Two legs of a sprung wire ring stick out behind a jar's neck and want to spread. This part holds them together, so that the ring stays in its groove.

- Datum: jar axis and foot, legs pointing along +x.
- Legs: 1.6 mm round, centres at y ±8.0 and z 68.2 where x is 23.2. They splay by 6° each, to y ±8.6 at x 28.8, where they turn inward as pins.
- They push outward with about 18 N each, and 33 N on the largest glass.
- The jar's bead, 45 mm across, ends at x 22.5; the lid's hinge eyes begin at x 26.2. The part sits between them.
- It goes on over the pins, with the legs pinched by hand, and must not wander back toward them.
- Wet kitchen use, no rust.
- Quantity: 500,000 a year.

An oblong of wire round both legs is enough, because their splay keeps it from moving back toward the pins. It is 17.5 mm long inside, 0.1 mm less than the legs measure over their outsides, so it always grips. Inside it is 2 mm high, which leaves 0.4 mm over the legs for slipping it on.

The ends butt with a 0.2 mm gap in the middle of the lower side, so no weld is needed. The upper side then carries the whole push, 1.7 mm off its line: 33 × 1.7 / 0.269 = 210 MPa in bending and 20 MPa in tension. Wire of 1.4 mm in half-hard stainless 304, with a yield of about 950 MPa, has plenty in hand and takes up only 1.4 mm of the 3.7 mm between bead and hinge. A CNC wire former makes it in one go.

CAD program (CadQuery, mm):

```python
"""Keeper link. Its origin is its middle, which sits at x 23.2 and z 68.2 from the jar's axis and foot."""

from math import radians, tan
import cadquery as cq

WIRE_D = 1.6
GRIP = 0.05  # each end of the link is this much closer in than the outside of its leg
JAR_D = 45
HINGE_X = 28.8
LEG_Y, SPLAY = 8.6, 6  # the neck wire's rear legs widen toward the pins, which keeps the keeper link against the bead
KEEPER_D, KEEPER_R = 1.4, 1.7
KEEPER_X = (JAR_D + KEEPER_D) / 2
KEEPER_GAP = 0.2  # between its butted ends


def leg_y(x):
    """Where the neck wire's splayed rear leg passes x."""
    return LEG_Y - (HINGE_X - x) * tan(radians(SPLAY))


def keeper_path():
    """An oblong link round the neck wire's legs, which draws the ring shut."""
    end = leg_y(KEEPER_X) + (WIRE_D + KEEPER_D) / 2 - GRIP
    straight = end - KEEPER_R
    return (
        cq.Workplane("YZ")
        .moveTo(KEEPER_GAP / 2, -KEEPER_R)  # in the middle of the lower side
        .lineTo(straight, -KEEPER_R)
        .threePointArc((end, 0), (straight, KEEPER_R))
        .lineTo(-straight, KEEPER_R)
        .threePointArc((-end, 0), (-straight, -KEEPER_R))
        .lineTo(-KEEPER_GAP / 2, -KEEPER_R)
    )


path = keeper_path()
d = KEEPER_D

result = (
    cq.Workplane("ZX", origin=(0, KEEPER_GAP / 2, -KEEPER_R))
    .circle(d / 2)
    .sweep(path)
)
```
